At the middle joint of a robot finger, a motor lying along the finger must turn a shaft that lies across it, at 2.1:1; this is the driven gear. The motor's pinion has 10 teeth, module 0.5, a 25° pressure angle and a tip diameter of 5.9 mm. The cross shaft is 4 mm thick with a flat 0.45 mm deep. Two bearings on it have their inner rings 9.4 mm apart, and the pinion's axis passes midway between them. The pinion's teeth lie from 4.9 to 6.9 mm from the shaft's axis, and the finger's body begins at 7.2 mm. Peak torque is 0.27 N m, over 112° of travel. The joint is greased but open to room air. Ten are needed a year.

The shafts cross at a right angle and the pinion is an ordinary spur gear, so the driven gear is a face gear with 21 teeth.

Its teeth run from 5.5 to 6.7 mm radius. Further in, the flanks would lean less than 30°, and a 60° cutter could no longer mill them. Further out the teeth grow pointed, so their tips are eased there, and the finger's body is only 0.5 mm away.

The hub is 9.4 mm long and fills the space between the inner rings, which clamp it. The toothed disc starts 0.1 mm in from the hub's end, so it does not rub on the outer ring. The hub is 6 mm thick where it passes the pinion's end.

A D-shaped bore takes the shaft's flat. At peak the teeth carry 0.27 N m / 6.1 mm = 44 N on a 1.2 mm face, so they are case-hardened 16MnCr5. The gear is turned and milled on its bar, then broached.

The part in CadQuery (millimetres):

```python
"""Middle gear."""

import math
import cadquery as cq

PLAY = 0.03
MF74_BORE = 4
PINION_MODULE, PINION_TEETH, PINION_ANGLE = 0.5, 10, 25
GEAR_TEETH, GEAR_INNER, GEAR_OUTER = 21, 5.5, 6.7
GEAR_TIP, GEAR_ROOT = 2.05, 3.25  # tip, root: from the pinion's axis
HUB_HALF = 4.7
SHAFT_FLAT = 0.45
COLLAR = 4.8


def d_bore(diameter, flat, length):
    """Slips onto a shaft with a flat of that depth on +X."""
    radius = (diameter + PLAY) / 2
    x = radius - flat
    y = math.sqrt(radius**2 - x**2)
    return cq.Workplane("XY").moveTo(x, y).threePointArc((-radius, 0), (x, -y)).close().extrude(length)


def half_tooth(roll):
    """Half the angle that a pinion's tooth spans where its pressure angle is roll; both in radians."""
    angle = math.radians(PINION_ANGLE)
    return math.pi / 2 / PINION_TEETH + math.tan(angle) - angle - math.tan(roll) + roll


def tooth_space(radius):
    """At each radius a face gear is the rack that rolls on its pinion there: the flanks' angle, and how far from the pinion's axis they would meet."""
    base_radius = PINION_MODULE * PINION_TEETH / 2 * math.cos(math.radians(PINION_ANGLE))
    rolling = radius * PINION_TEETH / GEAR_TEETH
    angle = math.acos(base_radius / rolling)
    return angle, rolling * (1 + half_tooth(angle) / math.tan(angle))


def face_teeth(back):
    """A face gear's generated tooth spaces; its back, z = 0, lies that far from the pinion's axis."""
    first, last, sections = GEAR_INNER - 0.2, GEAR_OUTER + 0.1, []
    top = back - GEAR_TIP + 0.1
    for radius in (first + (last - first) * k / 5 for k in range(6)):
        angle, apex = tooth_space(radius)
        mouth = (apex - GEAR_TIP + 0.1) * math.tan(angle)
        section = cq.Workplane("YZ", origin=(radius, 0, 0)).polyline([(0, back - apex), (mouth, top), (-mouth, top)]).close()
        sections.append(section.val())
    space = cq.Solid.makeLoft(sections)
    return cq.Workplane("XY").newObject(
        [space.rotate(cq.Vector(0, 0, 0), cq.Vector(0, 0, 1), 360 * k / GEAR_TEETH) for k in range(GEAR_TEETH)]
    )


tip, floor = HUB_HALF - GEAR_TIP, HUB_HALF - GEAR_ROOT
length, ring = 2 * HUB_HALF, COLLAR / 2
profile = [
    (0, 0),
    (ring, 0),
    (ring, 0.1),
    (GEAR_OUTER, 0.1),
    # the tips are eased at the outer end, where they grow pointed
    (GEAR_OUTER, tip - 0.3 * PINION_MODULE),
    (GEAR_OUTER - PINION_MODULE, tip),
    (GEAR_INNER, tip),
    (GEAR_INNER, floor),
    (3, floor),
    (3, length - 0.6),
    (ring, length),
    (0, length),
]
wheel = (
    cq.Workplane("XZ")
    .polyline(profile)
    .close()
    .revolve(360, (0, 0, 0), (0, 1, 0))
    .cut(d_bore(MF74_BORE, SHAFT_FLAT, length))
    .cut(face_teeth(HUB_HALF))
)

result = wheel
```
